Badge panel for the chest of a toy robot, 100,000 a year. It carries a printed name about 19 mm wide and 20 high, which has to survive years of rubbing and face-down play.

What it fits:
- a flat field behind it;
- a frame round it, 1.5 mm deep, whose window is 23.7 × 25.7 mm at the back, with 2.9 mm corners, and closes in by 20 degrees a side toward the front;
- a pocket in the frame's back at the middle of the lower edge, 6.4 wide and about 0.65 deep, free for any moulding stub.

The frame is fixed after the panel is in. The panel shouldn't need a fastening of its own, rattle, or stand proud of the frame.

The frame's bevel does the holding, so the panel is a plate with matching 20 degree sides. Without its ribs it measures 23.6 × 25.6 mm at the back, 0.05 mm clear all round. At 1.5 mm thick it ends level with the frame, as long as it lies on the field.

Plain bevels wouldn't keep it there. The 0.05 mm gap would let it come forward by 0.05 / tan 20° = 0.14 mm before they met, so it would rattle and could stand 0.14 mm proud. The bevel therefore has crush ribs: two on each of the four sides, 6 mm either side of the middle and so clear of the frame's pocket, 0.5 mm wide, standing out 0.1 mm sideways over the rear 1 mm of the thickness. The frame squeezes them by 0.05 mm as it is pressed home and fixed, and that holds the panel down on the field.

To keep the print from rubbing, the middle of the face is sunk by 0.3 mm over 20 × 22 mm. That holds the 19 × 20 mm name and leaves a rim 1.3 mm wide, on which flat things rest instead of on the ink.

ABS prints well and can be moulded in a pale shade without paint. The mould parts at the back face, the panel's widest section, so the bevel itself releases it. The gate sits on the lower edge, where the frame's pocket hides its stub.

The model, in build123d:

```python
"""Chest panel."""

from math import atan2, tan
from build123d import *

FRAME_T = 1.2
PANEL = (22.6, 24.6)
PANEL_BEVEL = 20
CRUSH_W, CRUSH_OUT, CRUSH_H, CRUSH_AT = 0.5, 0.1, 1, 6  # crush ribs: width, how far they stand out, height, and place from each side's middle
CUT = Mode.SUBTRACT


def outline(corners, inset=0):
    """A face through anticlockwise corners (x, y, radius), its sides moved in by inset."""
    spots, runs = [Vector(x, y) for x, y, _ in corners], []
    for k, (spot, (_, _, radius)) in enumerate(zip(spots, corners)):
        a, b = (spot - spots[k - 1]).normalized(), (spots[(k + 1) % len(spots)] - spot).normalized()
        left = Vector(-a.Y - b.Y, a.X + b.X) / (1 + a.dot(b))
        turn = atan2(a.cross(b).Z, a.dot(b))
        way = 1 if turn > 0 else -1
        spot, radius = spot + left * inset, radius and radius - way * inset
        leg = radius * tan(abs(turn) / 2)
        runs.append([spot - a * leg, spot + (left - left.normalized()) * radius * way, spot + b * leg] if radius > 0.05 else [spot])
    edges = []
    for before, run in zip(runs[-1:] + runs, runs):
        edges.append(Edge.make_line(before[-1], run[0]))
        if len(run) > 1:
            edges.append(Edge.make_three_point_arc(*run))
    return Face(Wire(edges))


def polygon(*points):
    """A face through points (x, y) or (x, y, radius)."""
    return outline([(*point, 0)[:3] for point in points])


def rounded_box(w, h, r):
    return polygon((-w / 2, -h / 2, r), (w / 2, -h / 2, r), (w / 2, h / 2, r), (-w / 2, h / 2, r))


with BuildPart() as panel:
    extrude(rounded_box(PANEL[0] + 1, PANEL[1] + 1, 2.9), FRAME_T + 0.3, taper=PANEL_BEVEL)
    extrude(Pos(0, 0, FRAME_T) * rounded_box(PANEL[0] - 2.6, PANEL[1] - 2.6, 1.6), 1, mode=CUT)
    # The ribs are the ends of strips through the plate, cut to a slightly larger bevel; the frame squeezes them
    grown = extrude(rounded_box(PANEL[0] + 1 + 2 * CRUSH_OUT, PANEL[1] + 1 + 2 * CRUSH_OUT, 2.9), CRUSH_H, taper=PANEL_BEVEL, mode=Mode.PRIVATE)
    for at in (-CRUSH_AT, CRUSH_AT):
        add(Pos(-20, at - CRUSH_W / 2, 0) * Solid.make_box(40, CRUSH_W, CRUSH_H) & grown)
        add(Pos(at - CRUSH_W / 2, -20, 0) * Solid.make_box(CRUSH_W, 40, CRUSH_H) & grown)

result = panel.part
```
